Two keys go with each child-safety lock, so we need 400,000 a year, all with the same code. Parents keep them on a 19 mm split ring of 0.8 mm wire, wound nearly twice.

The plug it enters:

- Keyway 1.9 × 6.1 mm. A ward 0.6 mm high stands on one broad side, the left one as you look into the keyway with the back edge up, covering the last 1.9 mm towards the back edge.
- Three sprung tumblers, 1 mm thick, at 4.3, 7.7 and 11.1 mm below the plug's face. They rest on the key's front edge and want it cut by 0, 1.2 and 0.6 mm.
- Before the key goes in they stand 1.2 mm further towards the back edge, and the tip has to move them.
- A fixed plate crosses the keyway 14.8 mm below the face.

The key must stop at the right depth by itself. Fingers may twist it with 0.5 N m. It lives in pockets and drawers.

One shared code means the cuts can be blanked with the outline in a single die. The key is 1.8 mm brass, tumbled and nickel-plated for life in a pocket.

The blade is 6 mm wide and 14.5 mm long, 0.3 mm short of the plate. A shoulder 9 mm wide stops on the plug's face and sets the depth. Each cut has a 1.4 mm flat for a 1 mm tumbler. The tip's ramp takes away 2.8 mm of the front edge, enough to get under the tumbler that stands furthest back, and the ramps on that edge stay under 40°.

A groove 0.6 mm deep clears the ward. A disc cutter mills it, so it runs out in a curve past the shoulder. At the blade's root 4 mm of width keeps the full 1.8 mm and 2 mm has 1.2 mm, so 0.5 N m gives about 100 MPa in torsion.

The bow is 18 × 17 mm for finger and thumb. Its 9 × 5 mm eye lets the ring swing.

CAD program (FreeCAD, mm):

```python
"""Key."""

import FreeCAD as App
import Part
from FreeCAD import Vector
from math import sqrt

FACE_Z = 20.3
WAFER_Z = 16
WAFER_PITCH = 3.4
CUTS = (0, 1.2, 0.6)  # the key's code, from shoulder to tip, in steps of 0.6
KEY_T, BLADE_W, BLADE_L, CUT_FLAT = 1.8, 6, 14.5, 1.4
TIP_RAMP, TIP_BEVEL = 2.8, 1  # the ramp picks up the thrown wafers
BOW_W, BOW_H, BOW_R, BOW_SIDE, SHOULDER_W, SHOULDER_H = 18, 17, 3.5, 11, 9, 2.5
EYE_W, EYE_H, EYE_Y = 9, 5, 11.7
WARD_W, WARD_DEPTH, KEY_GROOVE_W, RUN_OUT_R = 2, 0.6, 2.5, 9  # groove along the blade's back
SLOT_Z = [WAFER_Z - k * WAFER_PITCH for k in range(len(CUTS))]


def key_blank():
    edge = -BLADE_W / 2
    bitting = [(edge + cut, z - FACE_Z + end * CUT_FLAT / 2) for z, cut in zip(SLOT_Z, CUTS) for end in (1, -1)]
    bow = [(BLADE_W / 2, 0), (SHOULDER_W / 2, 0), (SHOULDER_W / 2, SHOULDER_H), (BOW_W / 2, BOW_H - BOW_SIDE), (BOW_W / 2, BOW_H)]
    tip = [(edge + TIP_RAMP, -BLADE_L), (-edge - TIP_BEVEL, -BLADE_L), (-edge, TIP_BEVEL - BLADE_L)]
    outline = [Vector(x, y, 0) for x, y in [*bow, *[(-x, y) for x, y in bow[::-1]], *bitting, *tip]]
    blank = Part.Face(Part.makePolygon(outline + outline[:1])).extrude(Vector(0, 0, KEY_T))

    # upright edges at both sides of the bow
    corners = [
        e
        for e in blank.Edges
        if abs(abs(e.CenterOfMass.x) - BOW_W / 2) < 1e-6 and abs(e.CenterOfMass.z - KEY_T / 2) < 1e-6
    ]
    blank = blank.makeFillet(BOW_R, corners)

    x, r = (EYE_W - EYE_H) / 2, EYE_H / 2
    a, b = Vector(-x, EYE_Y - r, 0), Vector(x, EYE_Y - r, 0)
    c, d = Vector(x, EYE_Y + r, 0), Vector(-x, EYE_Y + r, 0)
    eye = Part.Wire([
        Part.LineSegment(a, b).toShape(),
        Part.Arc(b, Vector(EYE_W / 2, EYE_Y, 0), c).toShape(),
        Part.LineSegment(c, d).toShape(),
        Part.Arc(d, Vector(-EYE_W / 2, EYE_Y, 0), a).toShape(),
    ])
    return blank.cut(Part.Face(eye).extrude(Vector(0, 0, KEY_T)))


# groove for the ward, running out in the neck
groove_x = BLADE_W / 2 - WARD_W
axis_z = WARD_DEPTH - RUN_OUT_R
p1 = Vector(groove_x, -BLADE_L, axis_z)
p2 = Vector(groove_x, -BLADE_L, WARD_DEPTH)
p3 = Vector(groove_x, 0, WARD_DEPTH)
p4 = Vector(groove_x, RUN_OUT_R, axis_z)
mid = Vector(groove_x, RUN_OUT_R / sqrt(2), axis_z + RUN_OUT_R / sqrt(2))
profile = Part.Wire([
    Part.LineSegment(p1, p2).toShape(),
    Part.LineSegment(p2, p3).toShape(),
    Part.Arc(p3, mid, p4).toShape(),
    Part.LineSegment(p4, p1).toShape(),
])
groove = Part.Face(profile).extrude(Vector(KEY_GROOVE_W, 0, 0))

result = key_blank().cut(groove).removeSplitter()
Part.show(result)
```
